- Pushes and pulls a toy excavator's stick from a crank, inside the hollow boom.
- Datum: the crank pin's centre, x forward, z up, and the boom's middle plane.
- Crank pin: 6.5 mm, tapering by 0.6° a side, from 7.3 mm right to 2.5 mm left of the plane.
- Far end: 3 mm steel pin at (161, 175.8), in a slot 4.6 mm wide about the plane.
- Boom, 26.4 mm wide inside, walls 1.8 mm. Its outer back has corners at (6, 31), (22, 92), (35, 127), (73, 143), (136, 162); its belly at (37, 30), (46, 59), (61, 98), (95, 115), (131, 133). At the knee they are rounded, by 38 mm radius on the back and 32 on the belly.
- Screw posts of 7.4 mm cross the boom at (27, 91), (85, 114), (91, 144) and (160, 148).
- A rib on the boom's left wall, 1.4 mm thick, runs across at z = 52 from x = 13 to 43 and ends 8.3 mm from the middle plane. It keeps the rod on the crank pin.
- The crank pin slides 15 mm along the boom's foot, on a line at 37.5° to x: from the datum 3.8 mm forward and up, and 11.2 mm back and down.
- Force: 59 N either way with the crank square to the rod. Give and play show at the bucket.
- 60,000 a year.

The straight line between the pins, 238 mm long, leaves the boom through its belly. The rod has to bend with the boom and pass between the screw posts, which puts its knee almost 30 mm off the line of force. So it bends rather than just pulls, and stiffness decides.

Through the knee I make it an I-beam with flanges 16 mm wide and a 2.1 mm web. Elsewhere it is a flat bar 4 mm thick, which also fits the 4.6 mm slot. I estimate a give of 0.01 mm per newton. The highest stress is in the knee: 59 N × 29 mm bends the I-beam, there about 10 mm deep, with about 8 MPa, and the direct pull adds 0.8 MPa. Near its dead centres the crank pushes harder with the same torque. If the stick is held fast there, the rod's own give lets the crank through at about 210 N at most, which makes about 31 MPa. The nylon below, when moist, breaks at about 100 MPa, so the rod holds.

The material is nylon with 30 % glass, moulded from a gate at one end so that the fibres lie along the rod. Both eyes have only 0.12 mm of play. The crank eye is a hub 9.4 mm long, which keeps the rod from tilting on its pin.

The model, in CadQuery:

```python
"""Stick rod. An I-beam that fills the boom's knee, where it stands farthest off its line of force.

Sketched in side view, x forward and y up from the floor under the toy's slew axis, then shifted so that the crank pin is the origin.
Here y is the brief's z, and the program's z points to the right from the boom's middle plane.
"""

import math
import cadquery as cq

FINE = 0.6
SNUG = 0.12
PIN = 3
LEAD_IN = 0.5
CRANK_AT, CRANK_THROW, CRANK_ANGLE = (-10, 70), 7.5, -30
CRANK_PIN = (CRANK_AT[0] + CRANK_THROW * math.cos(math.radians(CRANK_ANGLE)), CRANK_AT[1] + CRANK_THROW * math.sin(math.radians(CRANK_ANGLE)))
ROD_PIN_D = 6.5
LUG_PIN = (157.5, 242)
ROD_BACK, ROD_BELLY = [(14, 99, 30), (32, 157, 20), (60, 184, 40), (89, 205.5, 40), (146.5, 229, 8)], [(153.5, 220.5, 8), (87, 193.5, 15), (48.5, 159, 25), (26, 93.5, 25)]
ROD_EYE, ROD_T, ROD_FLANGE, ROD_WEB, ROD_FLANGED, ROD_HUB = 7, 4, 16, 2.1, (105, 130), (-2.3, 7.1)  # flanges from this height to this reach


def outline(corners):
    """A polygon of corners (x, y) or (x, y, radius)."""
    wire = cq.Wire.makePolygon([cq.Vector(c[0], c[1], 0) for c in corners], close=True)
    for c in corners:
        if len(c) > 2:
            p = cq.Vector(c[0], c[1], 0)
            corner = min(wire.Vertices(), key=lambda v: (v.Center() - p).Length)
            wire = wire.fillet2D(c[2], [corner])
    return cq.Workplane("XY", obj=wire).toPending()


def turned(profile, at):
    """A profile of corners (r, z) revolved about an upright axis."""
    return cq.Workplane("XZ", origin=(at[0], at[1], 0)).polyline(profile).close().revolve(360, (0, 0), (0, 1))


def polar(at, r, angle):
    return at[0] + r * math.cos(math.radians(angle)), at[1] + r * math.sin(math.radians(angle))


def heading(a, b):
    return math.degrees(math.atan2(b[1] - a[1], b[0] - a[0]))


def end(pin, toward, s):
    return polar(pin, ROD_EYE / 2 - 0.1, heading(pin, toward) + 90 * s)


def at_height(a, b, y):
    """The point of the line from a to b at height y."""
    return a[0] + (b[0] - a[0]) * (y - a[1]) / (b[1] - a[1]), y


def at_reach(a, b, x):
    """The point of the line from a to b at reach x."""
    return x, a[1] + (b[1] - a[1]) * (x - a[0]) / (b[0] - a[0])


side = [end(CRANK_PIN, ROD_BELLY[-1], -1), end(CRANK_PIN, ROD_BACK[0], 1), *ROD_BACK, end(LUG_PIN, ROD_BACK[-1], -1), end(LUG_PIN, ROD_BELLY[0], 1), *ROD_BELLY]
knee = [
    at_height(ROD_BACK[0], ROD_BACK[1], ROD_FLANGED[0]),
    *ROD_BACK[1:4],
    at_reach(ROD_BACK[3], ROD_BACK[4], ROD_FLANGED[1]),
    at_reach(ROD_BELLY[0], ROD_BELLY[1], ROD_FLANGED[1]),
    *ROD_BELLY[1:3],
    at_height(ROD_BELLY[2], ROD_BELLY[3], ROD_FLANGED[0]),
]

# Plate with the lug's eye
lug = cq.Workplane("XY", origin=(LUG_PIN[0], LUG_PIN[1], 0))
rod = outline(side).extrude(ROD_T / 2, both=True).union(lug.circle(ROD_EYE / 2).extrude(ROD_T / 2, both=True))

# Flanges on both sides of the web
flange = outline(knee).extrude((ROD_FLANGE - ROD_T) / 2, taper=FINE).translate((0, 0, ROD_T / 2))
pocket = outline(knee).offset2D(-(ROD_WEB - 0.1)).extrude((ROD_FLANGE - ROD_WEB) / 2, taper=FINE).translate((0, 0, -ROD_FLANGE / 2))
rod = rod.union(flange).union(flange.mirror("XY")).cut(pocket).cut(pocket.mirror("XY"))

# Hub and bore for the crank pin, with a lead-in at the bore's mouth
low, high = ROD_HUB
slope = math.tan(math.radians(FINE))
hub_r, bore_r = (ROD_PIN_D + 4) / 2, (ROD_PIN_D + SNUG) / 2
hub = turned([(0, low), (hub_r, low), (hub_r, 0), (hub_r - high * slope, high), (0, high)], CRANK_PIN)
bore = turned(
    [
        (0, low),
        (bore_r - (high - low) * slope, low),
        (bore_r - LEAD_IN * slope, high - LEAD_IN),
        (bore_r, high - LEAD_IN),
        (bore_r + LEAD_IN, high),
        (0, high),
    ],
    CRANK_PIN,
)
rod = rod.union(hub).cut(bore)

# Hole for the lug's pin
lug = cq.Workplane("XY", origin=(LUG_PIN[0], LUG_PIN[1], 0))
rod = rod.cut(lug.circle((PIN + SNUG) / 2).extrude(3, both=True))

result = rod.translate((-CRANK_PIN[0], -CRANK_PIN[1], 0))
```
